The last thing to touch the floor behind a scrubbing robot is this wiping blade. It dams the water so that suction can lift it.

Radii are from the squeegee's vertical swing axis, angles from straight behind, heights from the floor.

- It is held against the outer face of a curved beam: radius 437, ending at ±50.5°, with a brim above it at height 43.
- Seven M4 screws at height 32, every 15° from −45° to 45°, press a steel band 20 mm high against it.
- A front blade stands parallel, its rear face at radius 407, and runs to ±51.5°. The channel between the two must be shut at both ends.
- Small wheels let the lip bend by 3 mm.
- It wears out and is replaced on site; the screws should not have to come out.
- Wet grit and detergent. 1,000 a year, plus spares.

A flat strip could take the beam's curve, but it would leave the channel's ends open. So this blade is compression-moulded, with a flap at each end in one piece with it. Natural rubber wipes well and resists wet grit.

The upper half stands upright against the beam, 3 mm thick, and its top edge butts under the brim, which sets its height. Below height 21 the lip leans outward by 18 mm, so it already trails and bends the right way when the wheels let it down by 3 mm.

The flaps stand just outside the beam's ends and reach in to radius 407, where they meet the front rubber and shut the channel. The blade runs on about 16 mm past them.

The seven screw slots are 5 mm wide and open at the top. With the screws only loosened, the worn blade drops out downward and the new one is pushed up in its place.

The model, in build123d:

```python
"""Rear blade."""

from dataclasses import dataclass, field
from build123d import *

SIDES = (1, -1)
Z = Vector(0, 0, 1)
BEAM_R = 422
BEAM_W = 30
BEAM_HALF_ANGLE = 50.5
BEAM_TOP = 48
BLADE_T = 3
BLADE_H = 43
BLADE_FLARE = 18


def outline(corners):
    """A flat face through corners (u, v) or (u, v, radius)."""
    points = [Vector(*c[:2]) for c in corners]
    if sum(a.cross(b).Z for a, b in zip(points, points[1:] + points[:1])) < 0:
        points = points[::-1]
    face = Face(Wire.make_polygon(points))
    for u, v, radius in (c for c in corners if len(c) > 2):
        face = face.fillet_2d(radius, [face.vertices().sort_by_distance((u, v, 0))[0]])
    return face


def slab(x0, x1, y0, y1, z0, z1):
    return Solid.make_box(abs(x1 - x0), abs(y1 - y0), abs(z1 - z0), Plane((min(x0, x1), min(y0, y1), min(z0, z1))))


def turned(profile, arc=360):
    """The solid of a profile (radius, z) revolved about z, from +x on."""
    return Solid.revolve(Plane.XZ * outline(profile), arc, Axis.Z)


@dataclass
class Moulding:
    """A moulded piece: its outer body less its room. Bosses stand in the room; the cavity forms the front cuts, the core the back cuts, and a slide the side cuts."""

    outer: Solid
    room: Solid
    pull: Vector = field(default_factory=lambda: Z)
    front: list = field(default_factory=list)
    back: list = field(default_factory=list)
    bosses: list = field(default_factory=list)
    side: list = field(default_factory=list)


def shell(form):
    """Adds a moulding to the piece being built."""
    add(form.outer)
    for cut in form.back + form.front + form.side:
        add(cut, mode=Mode.SUBTRACT)
    add(form.room.cut(*form.bosses) if form.bosses else form.room, mode=Mode.SUBTRACT)


BAND_ANGLES = range(-45, 46, 15)
BAND_Z = 32
INNER_R, OUTER_R = BEAM_R - BEAM_W / 2, BEAM_R + BEAM_W / 2


def on_beam(angle, radius=BEAM_R, z=BEAM_TOP):
    return Rot(0, 0, -angle) * Pos(0, radius, z)


def bowed(profile, half_angle):
    """A profile (radius, z) swept about the squeegee's swing axis, to both sides of the rear."""
    return Rot(0, 0, 90 - half_angle) * turned(profile, 2 * half_angle)


def rear_blade_form():
    """The wiping blade, with its lip trailing. A flap at each end reaches to the front blade and shuts the suction channel."""
    r, half = OUTER_R, BEAM_HALF_ANGLE + 2.5
    outer = bowed([(INNER_R, 0), (r + BLADE_T + BLADE_FLARE, 0), (r + BLADE_T + BLADE_FLARE, 1), (r + BLADE_T, 21), (r + BLADE_T, BLADE_H), (INNER_R, BLADE_H)], half)
    room = bowed([(INNER_R - 7, -1), (r + BLADE_FLARE + 1, -1), (r, 20), (r, BLADE_H + 1), (INNER_R - 3, BLADE_H + 1)], half + 1)
    flaps = [on_beam(s * (BEAM_HALF_ANGLE + 0.25), z=0) * slab(-BLADE_T / 2, BLADE_T / 2, -25, 45, -2, BLADE_H + 2) for s in SIDES]
    return Moulding(outer, room, front=[on_beam(a, r, BAND_Z) * slab(-2.5, 2.5, -2, 5, -2.5, 15) for a in BAND_ANGLES], bosses=flaps)


with BuildPart() as blade:
    shell(rear_blade_form())

result = blade.part
```
